A balance's glass chamber is closed above by a flat cap, on which a glass door slides rearward. We need the frame that goes over the cap, keeps that door down and guides the side doors' upper edges from outside. It must go on without tools.

In mm: x from centre, y from the cap's front edge, z from its top face. The cap is 192.8 wide and 257.7 long. Barbs 20 long stand 1 proud of its edges, undersides at z -2.5: two in front at x ±68, one on each side at y 245.7. Ribs 1.5 thick and 3 high follow its side edges. The heads of two post screws, 5.6 across and 2.4 high, stand on it at x ±92.5, y 5.7.

The top door is 178.4 wide and 3 thick, lies on the cap from y 4.7 and travels 135.5, between guides 3.5 high. Leave at least 110 clear each way. The side doors' outer faces are at x ±96.3 and their tops at z -3.25; they too run out rearward.

Our moulders allow one slide per mould. Volume: 3,000 a year.

All three doors run out past the rear, so the frame has no rear bar. It is a U of two rails and a front bar, moulded in ABS.

The rails leave an opening 173 mm wide and lap the top door by 2.7 mm on each side. They rest on its 3.5 mm guides, which leaves the 3 mm glass 0.5 mm to slide in. The front bar laps the closed door by about 4 mm against draughts.

Skirts hang 15 mm below the cap's top face. They cover the upper 12 mm of each side door with about 0.4 mm of play, and so form the outer wall of its groove.

Four pockets in the skirts take the cap's barbs. As the rear is open, one slide from that side forms them all. A rail that spread would let go of its barb, so a rib under each rail drops inside the cap's rib, with about 0.16 mm between them.

These ribs also keep the frame from being pressed straight down: each side skirt would have to spread 0.7 mm to pass its barb, and they leave it only the 0.16 mm. So the frame goes on from the front. Set it on the cap 27 mm forward of its place and push it back: the side barbs run into their pockets, which are open at the rear. The ribs, 0.5 mm above the cap, ride over the 2.4 mm screw heads, which lifts the front by 1.9 mm. At the end they drop behind the heads, and the front pockets snap down over their barbs. There the skirt must clear 0.5 mm: the frame has nearly 0.4 mm of play forward, and the front bar gives the rest.

The mould parts along the crease round the outside, and the faces taper away from it above and below.

The model, in build123d:

```python
"""Top frame, placed as in the whole balance: the cap's front edge is at y = 105.3, its top face at z = 338."""

from build123d import *

SIDES = (-1, 1)
DEPTH = 367
WALL = 2.5
TOWER_REAR = 363
GLASS = 3
DOOR_X = 93.3
POST_X = (87, 96.4)
POST_Y = 105.3
CAP_Z, FRAME_Z, CREASE_Z, FRAME_TOP, FRAME_W, FRAME_Y = 338, 323, 338, 344, 201, (101, 367)
OPENING_W, OPENING_Y = 173, 114
BARB, BARB_L, BARB_Z, BARB_X, BARB_Y, KEY_RIB = 1, 20, CAP_Z - WALL, 68, 351, 1.5  # the frame clips on to the cap


def prism(width, y0, y1, z0, z1, draft, radii=None):
    """A block that narrows from z0 to z1; radii: its front and rear corners."""
    with BuildSketch(Plane.XY.offset(z0)) as plan:
        with Locations((0, (y0 + y1) / 2)):
            Rectangle(width, y1 - y0)
        for end, r in zip((0, -1), radii or ()):
            fillet(plan.vertices().group_by(Axis.Y)[end], r)
    face = plan.sketch.face()
    return Solid.extrude_taper(face if z1 > z0 else -face, (0, 0, z1 - z0), draft)


def box(x0, x1, y0, y1, z0, z1, mode=Mode.ADD):
    with Locations(((x0 + x1) / 2, (y0 + y1) / 2, (z0 + z1) / 2)):
        Box(abs(x1 - x0), abs(y1 - y0), abs(z1 - z0), mode=mode)


def frame_room(grow=0):
    return prism(2 * (DOOR_X + GLASS + 0.5 + grow), POST_Y - 0.6 - grow, DEPTH + 10, FRAME_Z - 1, FRAME_TOP - WALL + grow, 0.5)


def barb_pockets(end):
    """What a slide from the rear forms in the frame's skirt."""
    z = BARB_Z + 1.2
    with BuildPart() as part:
        for s in SIDES:
            box(s * BARB_X - BARB_L / 2 - 1, s * BARB_X + BARB_L / 2 + 1, POST_Y - BARB - 0.3, end, z - 1.3, z + 1.3)
            add(Pos(s * POST_X[1], 0, z) * Rot(-90, 0, 0) * prism(2 * BARB + 0.4, -1.25, 1.25, BARB_Y - BARB_L / 2 - 1, end, -0.5))
    return part.part


with BuildPart() as part:
    add(prism(FRAME_W, *FRAME_Y, CREASE_Z, FRAME_TOP, 24, (4, 4)))
    add(prism(FRAME_W, *FRAME_Y, CREASE_Z, FRAME_Z, 7.5, (4, 4)))
    fillet(part.faces().sort_by(Axis.Z)[-1].edges(), 1)
    add(frame_room(), mode=Mode.SUBTRACT)
    box(-OPENING_W / 2, OPENING_W / 2, OPENING_Y, DEPTH + 1, FRAME_Z, FRAME_TOP, Mode.SUBTRACT)
    add(barb_pockets(DEPTH + 1), mode=Mode.SUBTRACT)
    for s in SIDES:  # these drop inside the cap's ribs, behind the heads of the post screws
        add(Pos(s * (POST_X[1] - 1.5 * KEY_RIB - 0.1), 0) * prism(KEY_RIB, OPENING_Y, TOWER_REAR, FRAME_TOP - WALL, CAP_Z + 0.5, 1))

result = part.part
```
